Housing for a hot-swap module of three fans, which must not seat reversed. In mm: x from fan 1's axis, y back from front, z up from floor.

Fans 60x60x38, axes at x 0, 67.5, 160, z 39.5, start at y 5. Four rubber studs each, on a 50 square: head 12x1.8, neck 4.5 through 1.5 of wall, collar 6.5.
Guides at y 32, 7 deep: 7.4 thick, 55 tall, from x -58.25; 4.4 thick, 50 tall, from x 217.75.
Socket at x 113.75, y 16.8: 21.8x9.4, 14.5 tall.
Board 23x63x1.6, same x, front at y 16, bottom at z 6.5; 2.9 screws at z 27.5, 65.5.
Leads, four of 1.2 from each fan, run along the floor to the board, y 37 to 43, below z 8.5.
Rear cover x -32.8 to 192.3, z 1.7 to 71.8; hooks 5.5 wide catch at y 52.2, x -19 (-8 below), 34.5, 101, 178.5.

Hands push 150 N, lift 60 N at either end. Front admits air, not 12 mm fingers. V-0; 20,000 yearly.

At 20,000 a year one injection moulding in PC-ABS V0 can be box, guards and handles together. It is drawn along the fans' axis, with slides for top, floor and both ends.

The front wall is 3 mm thick. Stud seats 1.5 deep leave the 1.5 that the necks grip, and a 0.7 chamfer leads each collar in. The guards' widest gap is 8.3 mm, too narrow for the finger. Ribs below the fans leave 1 mm for sway on the rubber.

Slots 8 and 5 mm wide take the guides, with mouths flared 2 mm a side. The narrow one refuses the thick guide, so the module can't seat reversed. A funnel in the floor leads to a 22.2 x 9.8 throat, which centres the socket.

Each ear has finger pockets 20.7 mm wide in front and behind. The board gets two 6.4 mm bosses and a notched rib. Windows of 6.5 x 3 take the cover's hooks, and near the top and floor the partitions end at y 36, so that the walls can flex.

The part in CadQuery (millimetres):

```python
"""Carrier."""

import math
import cadquery as cq

HEIGHT, DEPTH = 73.5, 54
LEFT, RIGHT = -34.5, 194  # ends of the fan box
CORNER, EDGE = 7, 0.5  # radius of the ends' corners and of the front's edge
STEP_Z, STEP_X, FLOOR_X = 4.5, -24.5, -19  # the floor steps down to a channel for the leads
FRONT, WALL = 3, 2.3  # the sides thicken toward the front by their draft
RIB = 1.6
DRAFT, RIB_DRAFT, INSIDE_R = 1, 0.5, 0.8
FAN_X, AXIS_Z = (0, 67.5, 160), 39.5
SEAM_X, SEAM = 118.5, 0.4  # fine line down the blank panel
PARTITION_X = ((FAN_X[0] + FAN_X[1]) / 2, FAN_X[1] + 32.5, FAN_X[2] - 32.5)
RIB_END = 36  # the ribs end here, so that the walls can flex for the cover's hooks
TONGUE = (9.5, 60)  # between these heights a partition runs on, and keeps the leads down
LIP, SEAT_Y = 1.5, 47  # rebate for the cover
WINDOW_X, WINDOW, WINDOW_R = (-19, 34.5, 101, 178.5), (6.5, 3), 0.4
FLOOR_WINDOW_X = (-8, *WINDOW_X[1:])
NEAR, SHOULDER = -57.5, 202.5
FAR, GRIP_TOP, SHOULDER_R = 217, 65, 1  # below its shoulder the far ear runs on as a second grip
EAR_Z, EAR_R, FAR_Y = 27.5, 4.5, 18
POCKET_Z = 30.5
SLOT_Y, SLOT_FLARE = 32, 2
NEAR_SLOT = (8, 62)  # width and top
FAR_SLOT = (5, 53.5)  # too narrow for the near guide, which keys the module
SLOT_DEEP = 7.5
WEB = 2  # round the slots and between the grip pockets
EARS = ((NEAR, LEFT, NEAR_SLOT, 0), (FAR, RIGHT, FAR_SLOT, FAR_Y))  # end, root, slot, front face
OPENING, OPENING_R = 57, 32.3
DISC_R, RING_R = 13.7, 23.2
BAR, BAR_LAND = 2.4, 0.4  # width of ring and ribs, and the flat on their rounded face
SWIRL_START, SWIRL_R, SWIRL_ANGLE = DISC_R - 0.1, 30.5, 80  # a rib's arc starts just inside the disc's rim
PIP_D, PIP_H = 1.6, 0.3  # stub of the pin gate on each disc
RECESS = 0.3
LABEL_AT = (89.5, 28.5)
LABEL = (176, 37)
LABEL_R = 3
FIELD_AT, FIELD = (-31, 38.5), (14.5, 17.5)
ARROW_X, ARROW_R = (-46.5, 191.5), 2
FAN_S = 60
FAN_P = 50
HEAD_D = 12
HEAD_SUNK = 1.5
HEAD_PLAY = 0.2
NECK_D = 4.5
NECK_LEAD = 0.7  # chamfer that leads the collar into the carrier's hole
FAN_FLOAT = 1  # between a fan and its stops
COVER_T = 1.8
COVER_Y = DEPTH - COVER_T
BOARD, BOARD_T = (23, 63), 1.6
BOARD_AT = (sum(PARTITION_X[1:]) / 2, 16, 6.5)  # middle of its lower edge
SCREW_AT = ((0, 21), (0, 59))
BOSS_D, PILOT_D = 6.4, 2.4
CRADLE_AT, CRADLE_PLAY = 11, 0.1  # a notched rib backs and centres the board just above its tab
HOST_SOCKET = (21.8, 9.4)
HOST_PLAY = 0.2
FUNNEL_H, FUNNEL_ANGLE, THROAT_TOP = 3.5, 30, 4.5
THROAT = [size + 2 * HOST_PLAY for size in HOST_SOCKET]
THROAT_AT = (BOARD_AT[0], BOARD_AT[1] + BOARD_T / 2)
FAN_AT = [(x, AXIS_Z) for x in FAN_X]
MOUNT_AT = [(x + a * FAN_P / 2, AXIS_Z + b * FAN_P / 2) for x in FAN_X for b in (1, -1) for a in (-1, 1)]
BOARD_PLANE = cq.Plane(BOARD_AT, (-1, 0, 0), (0, 1, 0))


def across(y):
    """A workplane in x and z; it extrudes toward the front."""
    return cq.Workplane("XZ", origin=(0, y, 0))


def lean(length, angle=DRAFT):
    return length * math.tan(math.radians(angle))


def prism(workplane, outline, deep, angle=0):
    """Extrude a flat wire from a workplane; with draft it narrows toward its end."""
    if angle:
        end = outline.offset2D(-lean(abs(deep), angle), "intersection")[0]
        solid = cq.Solid.makeLoft([outline, end.moved(cq.Location((0, 0, deep)))], True)
    else:
        solid = cq.Solid.extrudeLinear(outline, [], cq.Vector(0, 0, deep))
    return cq.Workplane(obj=solid.moved(workplane.plane.location))


def rounded(corners):
    """A polygon from (x, z, radius)."""
    wire = cq.Wire.makePolygon([cq.Vector(x, z, 0) for x, z, _ in corners], close=True)
    for x, z, radius in corners:
        if radius:
            at = cq.Vector(x, z, 0)
            corner = min(wire.Vertices(), key=lambda v: (v.Center() - at).Length)
            wire = wire.fillet2D(radius, [corner])
    return wire


def box_outline(inset=0):
    outline = rounded([(LEFT, HEIGHT, 0), (LEFT, STEP_Z, CORNER), (STEP_X, STEP_Z, 0), (FLOOR_X, 0, 4), (RIGHT, 0, 0), (RIGHT, HEIGHT, CORNER)])
    return outline.offset2D(-inset, "intersection")[0] if inset else outline


def ear_outline(end, root, low=EAR_Z, inset=0):
    """An ear from its end to its root; the underside has draft for the end slide. The far ear steps down from its shoulder."""
    x, top = end + math.copysign(inset, root - end), HEIGHT - inset
    below = [(x, low + lean(abs(root - end)), EAR_R - inset), (root, low, 0), (root, top, 0)]
    if end < root:
        return rounded([(x, top, CORNER - inset), *below])
    step, grip = SHOULDER - inset, GRIP_TOP - inset
    return rounded([*below[::-1], (x, grip, CORNER - inset), (step, grip, SHOULDER_R + inset), (step, top, CORNER - inset)])


def slot_outline(width, top, grow=0):
    """A guide slot in y and z, with a flared mouth below."""
    half, mouth, below = width / 2 + grow, EAR_Z + 3 * SLOT_FLARE, EAR_Z - WEB
    side = [(half, top - width / 2), (half, mouth), (half + SLOT_FLARE, EAR_Z), (half + SLOT_FLARE, below)]
    points = [cq.Vector(SLOT_Y - y, z, 0) for y, z in side] + [cq.Vector(SLOT_Y + y, z, 0) for y, z in side[::-1]]
    flanks = [cq.Edge.makeLine(a, b) for a, b in zip(points, points[1:])]
    arc = cq.Edge.makeThreePointArc(points[-1], cq.Vector(SLOT_Y, top + grow, 0), points[0])
    return cq.Wire.assembleEdges([*flanks, arc])


def guard(bar, deep):
    """Disc, ring and four swirled ribs about z, their rounded face at z = 0."""
    radius = (bar - BAR_LAND) / 2
    section = (
        cq.Sketch()
        .push([(0, -deep / 2)])
        .trapezoid(bar + 2 * lean(deep), deep, 90 - DRAFT)
        .reset()
        .vertices(">Y")
        .fillet(radius)
        .reset()
    )
    rib = (
        cq.Workplane("XZ")
        .placeSketch(section.moved(cq.Location((SWIRL_R, 0, 0))))
        .revolve(SWIRL_ANGLE, (0, 0, 0), (0, 1, 0))
        .translate((SWIRL_START - bar / 2 - SWIRL_R, 0, 0))
    )
    ring = (
        cq.Workplane("XZ")
        .placeSketch(section.moved(cq.Location((RING_R, 0, 0))))
        .revolve(360, (0, 0, 0), (0, 1, 0))
    )
    disc = cq.Solid.makeCone(DISC_R + lean(deep), DISC_R, deep, cq.Vector(0, 0, -deep))
    grille = cq.Workplane(obj=disc).faces(">Z").edges().fillet(radius).union(ring)
    for turn in (0, 90, 180, 270):
        grille = grille.union(rib.rotate((0, 0, 0), (0, 0, 1), turn))
    return grille


def fan_room():
    """The inside of the fan box, with the cover's rebate."""
    room = prism(across(SEAT_Y), box_outline(WALL), SEAT_Y - FRONT, DRAFT).faces("<Y").edges().fillet(INSIDE_R)
    return room.union(prism(across(DEPTH), box_outline(LIP), DEPTH - SEAT_Y, DRAFT))


def grip_pocket(end, root, slot, y):
    """An ear's finger pocket that opens at the face y."""
    slot_wall = (
        across(SLOT_Y)
        .center(end, HEIGHT / 2)
        .rect(2 * (SLOT_DEEP + WEB), HEIGHT)
        .extrude(math.copysign(slot[0] / 2 + SLOT_FLARE + WEB, SLOT_Y - y), taper=DRAFT)
        .intersect(prism(cq.Workplane("YZ", origin=(end, 0, 0)), slot_outline(*slot, WEB), root - end))
    )
    deep = math.copysign(abs(SLOT_Y - y) - WEB / 2, y - SLOT_Y)
    return (
        prism(across(y), ear_outline(end, root, POCKET_Z, WALL), deep, DRAFT)
        .faces(">Y" if y < SLOT_Y else "<Y")
        .edges()
        .fillet(INSIDE_R)
        .cut(slot_wall)
    )


def thumb_room():
    """The room in front of the far ear; the box's end has draft there."""
    return (
        cq.Workplane("XY")
        .polyline([(RIGHT - lean(FAR_Y), 0), (FAR, 0), (FAR, FAR_Y), (RIGHT, FAR_Y)])
        .close()
        .extrude(HEIGHT)
    )


carrier = (
    prism(across(DEPTH), box_outline(), DEPTH)
    .union(prism(across(DEPTH), ear_outline(NEAR, LEFT), DEPTH))
    .union(prism(across(DEPTH), ear_outline(FAR, RIGHT - CORNER), DEPTH - FAR_Y))
    .cut(thumb_room())
    .faces("<Y")
    .edges()
    .fillet(EDGE)
    .cut(fan_room())
)

# Each ear has a finger pocket in front and behind, and a guide slot
for end, root, slot, front in EARS:
    for y in (front, DEPTH):
        carrier = carrier.cut(grip_pocket(end, root, slot, y))
    deep = math.copysign(SLOT_DEEP, root - end)
    carrier = carrier.cut(prism(cq.Workplane("YZ", origin=(end, 0, 0)), slot_outline(*slot), deep, DRAFT))

# Air openings, guards and the seats of the mounts
openings = (
    across(0).pushPoints(FAN_AT).rect(OPENING, OPENING).extrude(-FRONT, taper=DRAFT)
    .intersect(across(0).pushPoints(FAN_AT).circle(OPENING_R).extrude(-FRONT, taper=DRAFT))
    .cut(across(0).pushPoints(MOUNT_AT).circle(HEAD_D / 2).extrude(-FRONT, taper=-DRAFT))
)
grille = guard(BAR, FRONT).val()
carrier = (
    carrier.cut(openings)
    .union(across(0).pushPoints(FAN_AT).eachpoint(lambda at: grille.moved(at), True))
    .union(across(0).pushPoints(FAN_AT).circle(PIP_D / 2).extrude(PIP_H))
    .copyWorkplane(across(0))
    .pushPoints(MOUNT_AT)
    .cboreHole(NECK_D, HEAD_D + 2 * HEAD_PLAY, HEAD_SUNK, FRONT)
    .copyWorkplane(across(HEAD_SUNK))
    .pushPoints(MOUNT_AT)
    .cskHole(NECK_D, NECK_D + 2 * NECK_LEAD, 90, FRONT)
)

# Partitions, a stop rib under each fan, the throat's plinth, and the board's cradle and bosses
partition, bay = RIB + 2 * lean(SEAT_Y - FRONT, RIB_DRAFT), PARTITION_X[2] - PARTITION_X[1]
cradle = BOARD_AT[2] + CRADLE_AT
for places, root, (low, high), end in (
        (PARTITION_X, partition, (LIP, HEIGHT - LIP), RIB_END),
        (PARTITION_X, partition, TONGUE, SEAT_Y - 1),
        (FAN_X, RIB, (LIP, AXIS_Z - FAN_S / 2 - FAN_FLOAT), RIB_END),
        (BOARD_AT[:1], bay, (LIP, THROAT_TOP), THROAT_AT[1] + THROAT[1] / 2 + WEB),
        (BOARD_AT[:1], bay, (cradle - RIB / 2, cradle + RIB / 2), BOARD_AT[1] + BOARD_T)):
    carrier = carrier.union(
        across(FRONT)
        .pushPoints([(x, (low + high) / 2) for x in places])
        .rect(root, high - low)
        .extrude(FRONT - end, taper=RIB_DRAFT)
    )
carrier = carrier.cut(
    cq.Workplane(BOARD_PLANE)
    .center(0, CRADLE_AT)
    .box(BOARD[0] + 2 * CRADLE_PLAY, RIB, BOARD_T, centered=(True, True, False))
)
bosses = cq.Workplane(BOARD_PLANE).pushPoints(SCREW_AT).circle(BOSS_D / 2).extrude(FRONT - BOARD_AT[1], taper=-DRAFT)
pilots = cq.Workplane(BOARD_PLANE).pushPoints(SCREW_AT).circle(PILOT_D / 2).extrude(FRONT - BOARD_AT[1], taper=RIB_DRAFT)
carrier = carrier.union(bosses).cut(pilots)

# Funnel and throat for the server's socket; the plinth is cored in front of them
mouth = [size + 2 * lean(FUNNEL_H, FUNNEL_ANGLE) for size in THROAT]
core = THROAT_AT[1] - mouth[1] / 2 - WEB - FRONT
for at, size, deep, taper in ((THROAT_AT, mouth, FUNNEL_H, FUNNEL_ANGLE), (THROAT_AT, THROAT, THROAT_TOP, 0),
                              ((THROAT_AT[0], FRONT + core / 2), (THROAT[0], core), THROAT_TOP - WALL, DRAFT)):
    carrier = carrier.cut(cq.Workplane("XY").center(*at).rect(*size).extrude(deep, taper=taper))

# Snap windows; the cover's hooks catch on their rear edges
for places, z in ((WINDOW_X, HEIGHT), (FLOOR_WINDOW_X, 0)):
    carrier = carrier.cut(
        cq.Workplane("XY", origin=(0, 0, z))
        .pushPoints([(x, COVER_Y - WINDOW[1] / 2) for x in places])
        .box(*WINDOW, 2 * WALL)
        .edges("|Z")
        .fillet(WINDOW_R)
    )

# Label recess, symbol field, an arrow toward each slot, and two fine seams
for at, size, radius in ((LABEL_AT, (LABEL[0] + 1, LABEL[1] + 1), LABEL_R + 0.5), (FIELD_AT, FIELD, 1.5)):
    carrier = carrier.cut(
        cq.Workplane("XY", origin=(*at, HEIGHT)).rect(*size).extrude(-RECESS).edges("|Z").fillet(radius)
    )
for x, turn in zip(ARROW_X, (180, 0)):
    carrier = carrier.cut(
        cq.Workplane("XY", origin=(x, SLOT_Y, HEIGHT))
        .transformed(rotate=(0, 0, turn))
        .polygon(3, 2 * ARROW_R)
        .extrude(-RECESS)
    )
carrier = carrier.cut(
    cq.Workplane("XY")
    .box(SEAM, SEAM, HEIGHT)
    .rotate((0, 0, 0), (0, 0, 1), 45)
    .translate((SEAM_X, 0, HEIGHT / 2))
)
carrier = carrier.cut(
    cq.Workplane("XY")
    .box(SEAM / 2, DEPTH, SEAM / 2)
    .rotate((0, 0, 0), (0, 1, 0), 45)
    .translate((NEAR + CORNER + SEAM, DEPTH / 2, HEIGHT))
)

result = carrier
```
